Operators read the racked position of a circuit breaker through this part, which closes an opening 34 mm wide and 27.5 high in a 3 mm polycarbonate panel and carries the three marks for the pointer behind it. From the opening's lower left corner, the pointer's tip ends 13 mm to the right and stops 21.5, 13.7 and 6.5 mm up for connected, test and disconnected; it comes as near as 5.1 mm behind the panel's front face. The panel's back is flat for 10 mm at both sides of the opening but for only 1 mm below it, and a fillet starts right at its upper edge; 4,000 are needed a year, for indoor use.

Clear polycarbonate suits this window, since it can be welded ultrasonically to a panel of the same plastic. It is injection moulded in a polished cavity, with the gate on the flange, where nobody sees it.

The front part measures 33.8 x 27.3 mm and so has 0.1 mm of play all round in the opening. Its face lies 0.8 mm behind the panel's.

A 1.2 mm flange bears on the panel's back. It reaches 2 mm past the opening at both sides but only 0.6 mm below, and not at all above, because the panel's fillets leave no flat there. The window ends 4.2 mm behind the panel's face, which keeps it 0.9 mm clear of the pointer.

A flange with a flat front would lack the ridge that an ultrasonic weld starts from, so the weld would be uneven and might not hold. The flange therefore has a pointed ridge on its front at both sides, 0.5 mm high and 0.6 wide at the root, along the middle of the 2 mm that bear on the panel and up to 0.6 mm from the flange's ends; it melts away in welding, and the flange then lies on the panel as described.

The marks are grooves, 12 x 1 mm and 0.3 deep, moulded in so that they cannot peel off. They start 3 mm beyond the pointer's tip, at its three heights.

The part in OpenSCAD (millimetres):

```openscad
// Position window. The opening's lower left corner is at x = 31, z = 22.5; y runs back from the panel's front face.

$fn = 96;

eps = 0.01;

POSITION_WINDOW = [31, 65, 22.5, 50];

left = POSITION_WINDOW[0];
right = POSITION_WINDOW[1];
low = POSITION_WINDOW[2];
top = POSITION_WINDOW[3];

module rect(u0, u1, v0, v1) {
    polygon([[u0, v0], [u1, v0], [u1, v1], [u0, v1]]);
}

module pads(width, height, centres) {
    for (centre = centres)
        translate(centre) square([width, height], center = true);
}

// Extrudes an (x, z) sketch.
module along_y(start, end) {
    translate([0, end, 0])
        rotate([90, 0, 0])
            linear_extrude(height = end - start)
                children();
}

difference() {
    union() {
        along_y(0.8, 3 + eps) rect(left + 0.1, right - 0.1, low + 0.1, top - 0.1);
        along_y(3, 4.2) rect(left - 2, right + 2, low - 0.6, top - 0.1);
        for (x = [left - 1, right + 1])  // ridges that melt away in the ultrasonic weld
            translate([0, 0, low])
                linear_extrude(height = top - 0.7 - low)
                    polygon([[x - 0.3, 3 + eps], [x - 0.3, 3], [x, 2.5], [x + 0.3, 3], [x + 0.3, 3 + eps]]);
    }
    along_y(0.8 - eps, 1.1) pads(12, 1, [[53, 44], [53, 36.2], [53, 29]]);  // connected, test, disconnected
}
```
